- Carries the switchgear inside a machine's control cabinet; it is fitted out on the bench and put in through the open front.
- Datum: middle of the cabinet's back, x to the left as seen from the cabinet's open front, and z up.
- Cabinet inside: 547 wide, 557 high. The part stands on 10 mm spacers.
- The door's lock keeper stands 18 mm in from the left wall, from z = -20 to 20, 12 mm behind the cabinet's front rim. The earth stud on the right wall, 25 long at z = 180, is welded on only after the part is in.
- M8 cabinet bolts at (-250, -235), (-250, 230), (250, -239), (250, 195).
- M4 screws for the rails at x = -186 and 124 on z = 165 and 20; x = -80 and 230 on z = -140; x = -184 and -100 on z = -140.
- M4 screws for the wiring ducts at x = -171 and 109 on z = 100, -60 and -220; and at (-221, -200), (-221, 80).
- M4 screws for the inverter at (154, 41), (246, 169).
- Load about 7 kg. The rails should have metal contact with the part.
- 30 a year.

Eighteen screws must hold from the front, since nobody can reach behind the plate once it is in. The plate is therefore thick enough to tap: 3 mm gives an M4 thread four turns, plenty for 7 kg of light devices.

Galvanised DX51D needs no paint, so the rails touch bare zinc. Laser cutting places all the holes in one operation, and only tapping follows.

The outline is 528 x 510 with 5 mm corners. That leaves 9.5 mm at each side and 23.5 mm above and below, but at mid-height the lock keeper narrows the opening to 529 mm. Pushed straight in, the plate would pass it with 1 mm in all, too little to steer a loaded plate into a cabinet of folded sheet. So it goes in left edge first, tilted by 5 degrees. The right edge is then 528 x sin 5° = 46 mm further out, and the back of the keeper lies only 15 mm behind the rim: as the left edge slips behind the keeper, the right one is still 31 mm outside the cabinet and free to move sideways. Behind the keeper the plate is swung flat, and from there it has its 9.5 mm at each side. It needs no notch. The four bolt holes are 9 mm, 1 mm over the bolts, which takes up small errors between cabinet and plate.

CAD program (build123d, mm):

```python
"""Mounting plate. The origin is on its front face, 13 mm in front of the cabinet's inner back; y points to the open front."""

import math
from build123d import *

CLEAR = {4: 4.5, 5: 5.5, 6: 6.6, 8: 9, 10: 11, 12: 13.5, 16: 17.5}
BAR_Z = (1421, 1638, 1855)
CABINET_W = 550
CABINET_H = 560
CABINET_Z = 1660
CABINET_BOLTS = [(-250, -235), (-250, 230), (250, BAR_Z[0] - CABINET_Z), (250, BAR_Z[2] - CABINET_Z)]
PANEL_T = 3
DIN_AT = [(-31, 165), (-31, 20), (75, -140)]
DIN_SCREW_X = (-155, 155)
SHORT_DIN_AT = (-142, DIN_AT[2][1])
SHORT_DIN_SCREW_X = (-42, 42)
DIN_SCREWS = [(x + along, z) for x, z in DIN_AT for along in DIN_SCREW_X] + [(SHORT_DIN_AT[0] + along, SHORT_DIN_AT[1]) for along in SHORT_DIN_SCREW_X]
DUCT_W = 30
DUCT_L = 350
DUCT_SCREW_X = (-140, 140)
RISER_X, DUCT_Z = -221, (100, -60, -220)
DUCTS = [(RISER_X + (DUCT_W + DUCT_L) / 2, z, 0) for z in DUCT_Z] + [(RISER_X, DUCT_Z[1], 90)]  # x, z, turn
DUCT_SCREWS = [(x + polar(along, turn)[0], z + polar(along, turn)[1]) for x, z, turn in DUCTS for along in DUCT_SCREW_X]
INVERTER_AT = (200, 105)
INVERTER_SCREWS = [(-46, -64), (46, 64)]
CUT = Mode.SUBTRACT
FACING = {"+Z": Rot(0, 0, 0), "-Z": Rot(180, 0, 0), "+X": Rot(0, 90, 0), "-X": Rot(0, -90, 0), "+Y": Rot(-90, 0, 0), "-Y": Rot(90, 0, 0)}


def facing(way, x=0, y=0, z=0):
    """A place whose own z points that way."""
    return Pos(x, y, z) * FACING[way]


def ends(span):
    return tuple(sorted(span)) if isinstance(span, tuple) else (-span / 2, span / 2)


def polar(radius, angle):
    return radius * math.cos(math.radians(angle)), radius * math.sin(math.radians(angle))


def pad(axis, sketch, span, mode=Mode.ADD):
    """Extrudes a sketch over a span of the axis."""
    low, high = ends(span)
    plane = {"X": Plane.YZ.offset(low), "Y": Plane.XZ.offset(-high), "Z": Plane.XY.offset(low)}[axis]
    extrude(plane * sketch, amount=high - low, dir=plane.z_dir, mode=mode)


def rod(axis, d, span, *spots, mode=Mode.ADD):
    low, high = ends(span)
    with Locations(*[facing("+" + axis, *point(axis, (low + high) / 2, spot)) for spot in spots or [(0, 0)]]):
        Cylinder(d / 2, high - low, mode=mode)


def point(axis, along, spot):
    k = "XYZ".index(axis)
    return [*spot[:k], along, *spot[k:]]


def hole(axis, d, span, *spots):
    rod(axis, d, span, *spots, mode=CUT)


def slab(axis, u, v, r, span, mode=Mode.ADD):
    """A rectangle with round corners, extruded."""
    (u0, u1), (v0, v1) = ends(u), ends(v)
    with BuildSketch() as outline:
        with Locations(((u0 + u1) / 2, (v0 + v1) / 2)):
            RectangleRounded(u1 - u0, v1 - v0, r)
    pad(axis, outline.sketch, span, mode)


with BuildPart() as plate:
    slab("Y", CABINET_W - 22, CABINET_H - 50, 5, (-PANEL_T, 0))
    hole("Y", CLEAR[8], (-PANEL_T, 0), *CABINET_BOLTS)
    hole("Y", 4, (-PANEL_T, 0), *DIN_SCREWS, *DUCT_SCREWS, *[(INVERTER_AT[0] + x, INVERTER_AT[1] + z) for x, z in INVERTER_SCREWS])

result = plate.part
```
